Design the moving piece of a micro linear servo: it rides on a leadscrew inside a nylon tunnel and moves a control rod with 3.2 N, 13.5 mm end to end.

Heights are from the screw axis. The screw is M1.4, pitch 0.2, three starts, stainless, and enters from the gear end; the thread has to stay greased. The tunnel is 3.36 mm wide or more up to -1.2 and narrows to 3.30 at the roof. The roof lies from 1.55 to 2.25, with a 1.2 mm slot along it. The room is 18.39 mm long at its shortest. The piece goes in from below.

Printed tracks lie at -3.025. A 0.06 mm spring contact hangs under the piece by two 0.55 mm holes, one at mid-length and one 1.6 mm toward the gears. Rods are 0.6 to 0.8 mm wire with a Z-bend, above the roof. 50,000 a year.

The piece has to be nut, guide and rod horn at once. Moulded acetal slides well on steel and nylon, so the thread is tapped straight into it.

At 4.4 mm long it leaves 0.25 mm at each end of the stroke. A 3.16 mm foot and a 1 mm fin, each with about 0.1 mm a side, stop it turning. The 2.6 mm body leaves 0.6 mm of wall beside the thread.

Three holes of 0.9, 0.8 and 0.65 mm take the rods. They sit 2.85 mm above the axis, as low as I want to go: the largest clears the roof by 0.15 mm, and any more height would tilt the piece harder on the screw.

A well 0.8 mm long crosses the middle of the thread and stores grease. It is closed below, toward the tracks. A 1.6 mm countersink at the gear end starts the screw. Two 0.5 mm studs underneath are staked over the contact into 0.95 mm heads.

CAD program (build123d, mm):

```python
"""Slider. As staked and tapped; the moulding has straight studs and a smaller bore."""

from build123d import *

THREAD_D = 1.4
SLIDER_L = 4.4
FOOT_W, FOOT_Z0, FOOT_Z1 = 3.16, -2.25, -1.2
BODY_W, BODY_Z, SHOULDER_R = 2.6, 1.25, 0.3
FIN_T, FIN_Z, FIN_R, FIN_EDGE_R = 1, 3.75, 0.9, 0.2
ROD_HOLES, ROD_PITCH, ROD_Z = (0.9, 0.8, 0.65), 1.4, 2.85  # a rod in the largest hole clears the roof by 0.15
NUT_MOUTH_D = 1.6  # countersink that starts the screw
WELL_L, WELL_H = 0.8, 1.8  # grease well across the middle of the thread, closed toward the tracks
STUD_D, STUD_Y, STUD_HEAD_D, STUD_HEAD_T = 0.5, (-1.6, 0), 0.95, 0.25
WIPER_T = 0.06
TOP = (Align.CENTER, Align.CENTER, Align.MAX)


def span(x0, x1, y0, y1, radius=0):
    """A rectangle by its sides."""
    with BuildSketch() as outline:
        with Locations(((x0 + x1) / 2, (y0 + y1) / 2)):
            Rectangle(x1 - x0, y1 - y0)
        if radius:
            fillet(outline.vertices(), radius)
    return outline.sketch


def across(y):
    """The plane across the screw at y: its x and y are the product's x and z, its normal points to the gears."""
    return Plane.XZ.offset(-y)


staked = True
bore = THREAD_D

with BuildPart() as slider:
    with BuildSketch(Plane.YZ) as fin:
        add(span(-SLIDER_L / 2, SLIDER_L / 2, 0, FIN_Z))
        fillet(fin.vertices().group_by(Axis.Y)[-1], FIN_R)
    extrude(amount=FIN_T / 2, both=True)
    fillet([e for e in slider.edges() if abs(e.center().X) > FIN_T / 4 and e.center().Z > 0.01], FIN_EDGE_R)
    with BuildSketch(Plane.XZ) as section:
        add(span(-BODY_W / 2, BODY_W / 2, FOOT_Z1, BODY_Z))
        fillet(section.vertices().group_by(Axis.Y)[-1], SHOULDER_R)
        add(span(-FOOT_W / 2, FOOT_W / 2, FOOT_Z0, FOOT_Z1))
        fillet([v for v in section.vertices() if abs(v.X) > BODY_W / 2 + 0.01 and v.Y > FOOT_Z0 + 0.01], FIN_EDGE_R)
    extrude(amount=SLIDER_L / 2, both=True)
    with BuildSketch(Plane.XZ):
        Circle(bore / 2)
    extrude(amount=SLIDER_L, both=True, mode=Mode.SUBTRACT)
    if bore == THREAD_D:
        with Locations(across(-SLIDER_L / 2)):
            CounterSinkHole(bore / 2, NUT_MOUTH_D / 2, depth=SLIDER_L, counter_sink_angle=90)
    with BuildSketch(Plane.YZ):
        SlotOverall(WELL_H, WELL_L, rotation=90)
    extrude(amount=BODY_W, both=True, mode=Mode.SUBTRACT)
    with BuildSketch(Plane.YZ):
        for k, d in enumerate(ROD_HOLES):
            with Locations(((k - 1) * ROD_PITCH, ROD_Z)):
                Circle(d / 2)
    extrude(amount=FIN_T, both=True, mode=Mode.SUBTRACT)
    with Locations([(0, y, FOOT_Z0) for y in STUD_Y]):
        if staked:
            Cylinder(STUD_D / 2, WIPER_T, align=TOP)
            with Locations((0, 0, -WIPER_T)):
                Cylinder(STUD_HEAD_D / 2, STUD_HEAD_T, align=TOP)
        else:
            Cylinder(STUD_D / 2, WIPER_T + STUD_HEAD_T * (STUD_HEAD_D / STUD_D) ** 2, align=TOP)

result = slider.part
```
